Eight small wheels carry a 36 kg tracked robot on the inside of its two rubber tracks. Design that wheel.

- Axle: 10 mm, fixed, its centre 48.5 mm above the ground. The track under the wheel is 21.5 mm thick over its cleats.
- Lane: the wheel runs between two rows of rubber lugs, 18 mm apart.
- Bearings: two 6900 (10 × 22 × 6), their inner rings held 3 mm apart by a spacer of 13.5 mm diameter.
- Next wheel: its axle is 62 mm away.
- Load: on a stair's edge two wheels may carry the whole robot, 180 N each; a landing triples that to 530 N.
- Mud, water and grit, from -20 to +45 °C.
- 320 a year.

Axle height less track thickness gives the radius: 48.5 - 21.5 = 27 mm. The wheel is 16 mm wide, which leaves 1 mm to the lugs on each side.

Acetal takes up hardly any water, doesn't corrode and runs kindly on rubber. At 320 a year it is turned from bar, without a mould.

Each side has a bearing seat of 21.94 mm, a press fit for the 22 mm ring. Between the seats stands a rib 3 mm wide with a 19 mm bore: it sets the outer rings as far apart as the spacer sets the inner ones, and clears that spacer. At 530 N the seats see 530 / (22 × 12) = 2 MPa.

Eight 11 mm holes lighten the web. They leave 2.5 mm to the rim and to the bearing seats, and 3.5 mm between each other. The outer edges are broken by 0.6 mm, so that they don't cut the track.

The model, in FreeCAD:

```python
"""Road wheel. Runs on the band between the rows of lugs, on two bearings 6900; z from the track's middle."""

from math import cos, radians, sin

import FreeCAD as App
import Part
from FreeCAD import Vector

LANE_W = 18
ROAD_R = 27
ROAD_W = LANE_W - 2
SPACER_T = 3
WHEEL_BORE = 21.94
Z = Vector(0, 0, 1)


def polar(r, angle):
    return r * cos(radians(angle)), r * sin(radians(angle))


def around(r, count, start=0):
    return [polar(r, start + 360 * k / count) for k in range(count)]


# Half section as (radius, z), with a lead-in on each square outer corner
edge = 0.6
top = ROAD_W / 2
shoulder = SPACER_T / 2
bore_r = WHEEL_BORE / 2
spacer_r = 19 / 2
profile = [
    (ROAD_R - edge, -top),
    (ROAD_R, -top + edge),
    (ROAD_R, top - edge),
    (ROAD_R - edge, top),
    (bore_r + edge, top),
    (bore_r, top - edge),
    (bore_r, shoulder),
    (spacer_r + edge, shoulder),
    (spacer_r, shoulder - edge),
    (spacer_r, -shoulder + edge),
    (spacer_r + edge, -shoulder),
    (bore_r, -shoulder),
    (bore_r, -top + edge),
    (bore_r + edge, -top),
]
points = [Vector(r, 0, z) for r, z in profile]
section = Part.Face(Part.makePolygon(points + points[:1]))
wheel = section.revolve(Vector(0, 0, 0), Z, 360)

holes = [Part.makeCylinder(11 / 2, ROAD_W + 2, Vector(x, y, -top - 1), Z) for x, y in around(19, 8, 20)]

result = wheel.cut(holes)
Part.show(result)
```
